This is the large gear that turns a desk robot's head. It drives the neck through a sprung coupling that slips when a child twists the head. Heights are from the gear's lower face.
- Pinion: acetal, 18 teeth, module 0.6, 20 degrees, at 27.12 mm centres, which includes 0.12 for swelling. The gear turns at a quarter of its speed.
- Spindle: 19.96 mm; the gear must slip round it.
- Below: a steel shim, 20 × 28 mm, pushes up with 40 N.
- Above: the acetal coupling rests at height 1.8 on a ring of 20 to 24 mm diameter. Its spring arms mustn't rub.
- Four round noses on the arms, 3 mm across, reach from 1.8 to 6.3. They sit at 60, 120, 240 and 300 degrees and should rest with their centres at 16.7 mm radius.
- Slip torque is 0.28 N m, and the noses catch again within 30 degrees.
- Quantity: 20,000 a year.

A quarter of the pinion's speed means 72 teeth, 43.2 mm across the pitch circle. The slip torque puts 0.28 / 0.0216 = 13 N on a tooth. With a 7 mm face that is 13 / (7 × 0.6 × 0.43) = 7 MPa, which suits moulded PA6. Nylon also wears well against acetal, and the centres leave room for its swelling.

The gear is a cup. Its inner wall, 17.6 mm in radius, has twelve shallow V notches, one every 30 degrees, with flanks at 30 degrees to the wall so that the noses can ride out. About 2.3 mm is left between a notch and the tooth roots. A 1.2 mm chamfer at the mouth lets the noses in at assembly.

The web is 1.5 mm thick. A ring on it stands 0.3 mm higher and carries the coupling, so its arms stay off the web. The 20.15 mm bore runs freely on the spindle. Teeth, notches and bore lie in one half of the mould, so they run true to each other.

CAD program (build123d, mm):

```python
"""Neck gear."""

import math
from build123d import *

DRAFT = 1
BEARING = (20, 27, 4)
MODULE = 0.6
GEAR_TEETH = 72
BACKLASH = 0.1
GEAR_FACE = 7
GEAR_WEB = 1.8
GEAR_RIM_R = 17.6
DETENT_R = 16.7
DETENT_D = 3
DETENT_RAMP = 30
DETENTS = 12


def polar(r, angle):
    return r * math.cos(math.radians(angle)), r * math.sin(math.radians(angle))


def taper(depth, angle=DRAFT):
    return abs(depth) * math.tan(math.radians(angle))


SEAT_R = BEARING[0] / 2
SLEEVE_R = BEARING[0] / 2 + 2.1


def rod(at, start, end, d):
    """A plain cylinder along z."""
    return Solid.make_cylinder(d / 2, abs(end - start), Plane((*at, min(start, end))))


def peg(at, tip, root, d, draft=0.7):
    """A drafted pin along z, d across at its tip."""
    return Solid.make_cone(d / 2, d / 2 + taper(root - tip, draft), abs(root - tip), Plane((*at, tip), z_dir=(0, 0, root - tip)))


def turned(*points):
    """A solid of revolution about z through (r, z) points."""
    return Solid.revolve(Face(Wire.make_polygon([(r, 0, z) for r, z in points])), 360, Axis.Z)


def lead_in(r, z, way, size=0.4):
    """The chamfer at the mouth of a bore that runs from z along way."""
    return turned((0, z), (r + size, z), (r - 0.1, z + way * (size + 0.1)), (0, z + way * (size + 0.1)))


def gear_outline(teeth, phase=0):
    """Involute teeth at 20 degrees, the first that share of a pitch from +x."""
    pitch = MODULE * teeth / 2
    base, tip, root = polar(pitch, 20)[0], pitch + MODULE, pitch - 1.25 * MODULE
    involute = lambda r: math.degrees(math.tan(math.acos(min(base / r, 1))) - math.acos(min(base / r, 1)))
    half = lambda r: 90 / teeth - math.degrees(BACKLASH / 4 / pitch) + involute(pitch) - involute(r)
    edges = []
    for k in range(teeth):
        middle = 360 * (k + phase) / teeth
        rise, fall = ([polar(r, middle + s * half(r)) for r in (root, pitch, tip)] for s in (-1, 1))
        edges += [Edge.make_three_point_arc(*rise), Edge.make_line(rise[2], fall[2]), Edge.make_three_point_arc(*fall[::-1]),
                  Edge.make_line(fall[0], polar(root, middle + 360 / teeth - half(root)))]
    return Face(Wire(edges))


floor = GEAR_WEB - 0.3
with BuildPart() as gear:
    extrude(gear_outline(GEAR_TEETH, 0.5), GEAR_FACE)
    with BuildSketch(Plane.XY.offset(GEAR_FACE)):  # the clutch's drum, with shallow V notches
        draft = taper(GEAR_FACE - GEAR_WEB, 0.7)
        Circle(GEAR_RIM_R + draft)
        with PolarLocations(DETENT_R + (DETENT_D / 2 + draft) / polar(1, DETENT_RAMP)[0], DETENTS):
            Polygon((0, 0), polar(DETENT_D, 90 + DETENT_RAMP), polar(DETENT_D, 270 - DETENT_RAMP), align=None)
    extrude(amount=floor - GEAR_FACE, taper=0.7, mode=Mode.SUBTRACT)
    add(peg((0, 0), GEAR_WEB, floor, 2 * SLEEVE_R))  # thrust ring: the clutch's arms stay clear of the web
    add([rod((0, 0), 0, GEAR_WEB, 2 * SEAT_R + 0.15), lead_in(SEAT_R + 0.075, GEAR_WEB, -1), lead_in(GEAR_RIM_R, GEAR_FACE, -1, 1.2)], mode=Mode.SUBTRACT)

result = gear.part
```
